Between the feeder's wheels and the hot end, the filament needs a slippery guide. It is 1.70 to 1.80 mm thick, and its tip is often curled.

The guide is pushed by hand into a bore of the plastic cover, 3.92 mm wide and 7.2 mm deep, and should end flush with the mouth. At the bottom of the bore is a ring with a 3 mm hole, through which the filament arrives. The hot end, with a 2 mm inlet, sits just outside the mouth and keeps the guide in.

Unloading can drag it against the ring with up to 50 N. It gets warm from the hot end. We need 300,000 a year, at next to no cost.

PTFE is slippery, stands the warmth and is sold as 4 × 2 mm tube, so the piece only has to be cut to 7.2 mm with square ends. Pressed into the cover, the 2 mm bore closes to about 1.9 mm. That still leaves the thickest filament about 0.1 mm of play, and makes a step of only about 0.05 mm at the hot end's inlet. The outside is 0.08 mm over the cover's bore, a light push fit for so soft a material.

The entry is countersunk to 3 mm, the same width as the ring's hole. Pressed in, it too closes by about 0.1 mm, so a curled tip that comes through the ring meets a funnel with an edge of only about 0.05 mm round it. The countersink is only 0.5 mm deep.

What is left of the end face stands on about 5 mm² of the ring, so a pull of 50 N presses it with 10 MPa. That is a lot for PTFE, and acceptable only as a short peak.

The model, in FreeCAD:

```python
"""Outlet tube. It stands on the cover's shoulder, close to the wheels, and its countersunk entry is the funnel that the filament's tip meets."""

import FreeCAD as App
import Part
from FreeCAD import Vector

TUBE_D = 4
BORE_D = 2
TUBE_L = 7.2
TUBE_MOUTH_D = 3


def sleeve(bore, outside, length):
    base = Vector(0, 0, -length)
    return Part.makeCylinder(outside / 2, length, base).cut(
        Part.makeCylinder(bore / 2, length, base)
    )


mouth = Part.makeCone(
    TUBE_MOUTH_D / 2,
    BORE_D / 2,
    (TUBE_MOUTH_D - BORE_D) / 2,
    Vector(0, 0, -TUBE_L),
)
tube = sleeve(BORE_D, TUBE_D, TUBE_L).cut(mouth)

result = tube
Part.show(result)
```
